We need the left upper arm of a pen-drawing linkage. The origin is on the vertical shoulder axis, in the arm's middle plane. x runs out along the driven stub, and y points back.

At the inner end a collar takes the arm for good. Its seat is 12.2 mm in diameter, from x 53.4, with a key 1.45 mm wide at the top. A 10 mm magnet lies behind it and must stay enclosed. The elbow axis is vertical, at (66.7, -44.4). A 5 mm thick forearm turns there below the arm, its top face 2.6 mm under the middle plane, with a 7.12 mm eye. It is kept on by a cap with a stem 3.5 mm thick and 6 mm long, whose head bears 6.2 mm below that plane. Between that head and the forearm a wave washer, in a gap of 0.5 mm, presses the forearm up against the arm with 2.2 N.

The collar lets go at 43.5 N mm, so stiffness matters more than strength: droop shows at the pen. Volume is 100,000 a year.

Since the load is small and droop is what counts, I use a solid-looking ABS section, 9.6 x 5 mm, and core it only lightly. Two grooves from below, 1.8 mm deep, leave a 1.6 mm rib between them. Deeper ones would save plastic but make the arm soft in twist.

From the collar the arm runs straight to x 56, turns through 104° at 17 mm radius and ends in a 24 mm tail at the elbow. The round bend has no corner to snag a finger.

A 12.5 mm disc closes the collar and its magnet. It has 0.3 mm of melt stock for an ultrasonic weld and a slot for the key.

The elbow is a 14.4 mm boss with a hollow 7 mm post pointing down. A raised ring, 13.8 mm across and 0.1 mm high, carries the forearm far from the axis and steadies it. The post's bore is tight only at the stem's tip, so the weld stays away from the running faces.

CAD program (CadQuery, mm):

```python
"""Left upper arm."""

import math
import cadquery as cq

DRAFT, LONG_DRAFT = 1, 0.6
PLAY = 0.2  # clearance of moulded fits, on diameter
WELD = 0.3  # melt stock of the ultrasonic shear joints, on diameter
BEND_AT, BEND_R, BEND_ANGLE, TAIL = 56, 17, 104, 24
ARM_W = 9.6
ARM_T = 5
ARM_GAP = 0.1
GROOVE_W, GROOVE_DEPTH, ARM_RIB = 1.2, 1.8, 1.6  # shallow, so that the arms are stiff in twist
ELBOW_D = 14.4
ELBOW_CAP_T = 1.4
ELBOW_POST_D, ELBOW_STEM_D, ELBOW_STEM_L, ELBOW_POCKET_D = 7, 3.5, 6, 11.2
ELBOW_WELD_L, THRUST_RING = 2, (13.8, 11.8)  # the stem is welded at its tip, far from the running faces
COLLAR_STEP = 50.2
COLLAR_END = 55.7
HEAD_SINK, ARM_HEAD_D = 0.3, 12.5
KEY_W, KEY_R = 1.6, 5.4
MAGNET_T = 3
MAGNET_PLAY = 0.1
ARM_HEAD_AT = COLLAR_STEP + MAGNET_T + 2 * MAGNET_PLAY
CAP_SEAT = 1.5 * ARM_T + ARM_GAP - ELBOW_CAP_T  # end of an elbow's post, from the upper arm's middle plane


def slope(angle):
    return math.tan(math.radians(angle))


def post(d, root, tip, draft=LONG_DRAFT):
    """A round boss or core pin on the z axis, d across at its tip and wider at its root."""
    length = abs(tip - root)
    return cq.Solid.makeCone(
        d / 2 + length * slope(draft), d / 2, length, cq.Vector(0, 0, root), cq.Vector(0, 0, tip - root)
    )


def groove_section():
    """The two grooves that core an arm from below and leave a rib between them."""
    height = GROOVE_DEPTH + 0.5
    middle = GROOVE_DEPTH - ARM_T / 2 - height / 2
    return (
        cq.Sketch()
        .push([(s * (ARM_RIB + GROOVE_W) / 2, middle) for s in (1, -1)])
        .trapezoid(GROOVE_W + 0.1, height, 90 - 1.5)
    )


def arm_head():
    """The disc on an upper arm that is welded into the collar, with the slot for its key."""
    r, back = ARM_HEAD_D / 2, COLLAR_END - HEAD_SINK + 0.1
    key_slot = cq.Workplane("XY", origin=(ARM_HEAD_AT, 0, KEY_R - 0.1)).box(
        ARM_HEAD_D, KEY_W + 0.1, ARM_HEAD_D, centered=(True, True, False)
    )
    return (
        cq.Workplane("XY")
        .polyline([(ARM_HEAD_AT - 0.16, 0), (ARM_HEAD_AT, r - 0.3), (ARM_HEAD_AT + 0.3, r), (back - 0.25, r), (back, 0)])
        .close()
        .revolve(360, (0, 0, 0), (1, 0, 0))
        .cut(key_slot)
    )


def upper_arm(side):
    """The origin is on the shoulder axis, in the arm's middle plane; x runs out along the stub. The left arm (1) carries its forearm underneath, the right one (-1) on top."""
    start = COLLAR_END - 1

    def on_bend(angle):
        a = math.radians(angle)
        return BEND_AT + BEND_R * math.sin(a), side * BEND_R * (math.cos(a) - 1)

    bend_mid, bend_end = on_bend(BEND_ANGLE / 2), on_bend(BEND_ANGLE)
    dx, dy = math.cos(math.radians(BEND_ANGLE)), -side * math.sin(math.radians(BEND_ANGLE))
    elbow = (bend_end[0] + TAIL * dx, bend_end[1] + TAIL * dy)
    groove_l = TAIL - ELBOW_D / 2
    groove_end = (bend_end[0] + groove_l * dx, bend_end[1] + groove_l * dy)

    path = (
        cq.Workplane("XY")
        .moveTo(start, 0)
        .lineTo(BEND_AT, 0)
        .threePointArc(bend_mid, bend_end)
        .lineTo(*elbow)
    )
    groove_path = (
        cq.Workplane("XY")
        .moveTo(BEND_AT, 0)
        .threePointArc(bend_mid, bend_end)
        .lineTo(*groove_end)
    )

    grooves = cq.Workplane("YZ", origin=(BEND_AT, 0, 0)).placeSketch(groove_section()).sweep(groove_path)
    for end, way in (((BEND_AT, 0), (1, 0)), (groove_end, (-dx, -dy))):
        end_plane = cq.Plane(origin=(*end, -ARM_T), normal=(*way, -slope(DRAFT)))
        grooves = grooves.intersect(cq.Workplane(end_plane).rect(200, 200).extrude(200))

    def at_elbow(body):
        return body.rotate((0, 0, 0), (1, 0, 0), 90 + 90 * side).translate((*elbow, 0))

    return (
        cq.Workplane("YZ", origin=(start, 0, 0))
        .slot2D(ARM_W, ARM_T)
        .sweep(path)
        .cut(grooves)
        .union(arm_head())
        .union(at_elbow(elbow_boss()))
        .cut(at_elbow(elbow_pockets()))
    )


def elbow_boss():
    thrust_ring = (
        cq.Workplane("XY", origin=(0, 0, ARM_T / 2))
        .circle(THRUST_RING[0] / 2)
        .circle(THRUST_RING[1] / 2)
        .extrude(ARM_GAP)
    )
    return (
        cq.Workplane("XY", origin=(0, 0, -ARM_T / 2))
        .circle(ELBOW_D / 2)
        .extrude(ARM_T)
        .faces("<Z")
        .edges()
        .fillet(0.4)
        .union(thrust_ring)
        .union(post(ELBOW_POST_D - 2 * (CAP_SEAT - ARM_T / 2) * slope(LONG_DRAFT), ARM_T / 2, CAP_SEAT))
        .faces(">Z")
        .edges()
        .chamfer(0.3)
    )


def elbow_pockets():
    half = ARM_T / 2
    return (
        cq.Workplane("XY", origin=(0, 0, half))
        .circle(ELBOW_POCKET_D / 2)
        .circle(ELBOW_POST_D / 2 + 0.3)
        .extrude(-2.9)
        .union(post(ELBOW_STEM_D - WELD, CAP_SEAT, CAP_SEAT - ELBOW_STEM_L - 0.5))
        .union(post(ELBOW_STEM_D + PLAY, CAP_SEAT + 1, CAP_SEAT - ELBOW_STEM_L + ELBOW_WELD_L))
    )


result = upper_arm(1)
```
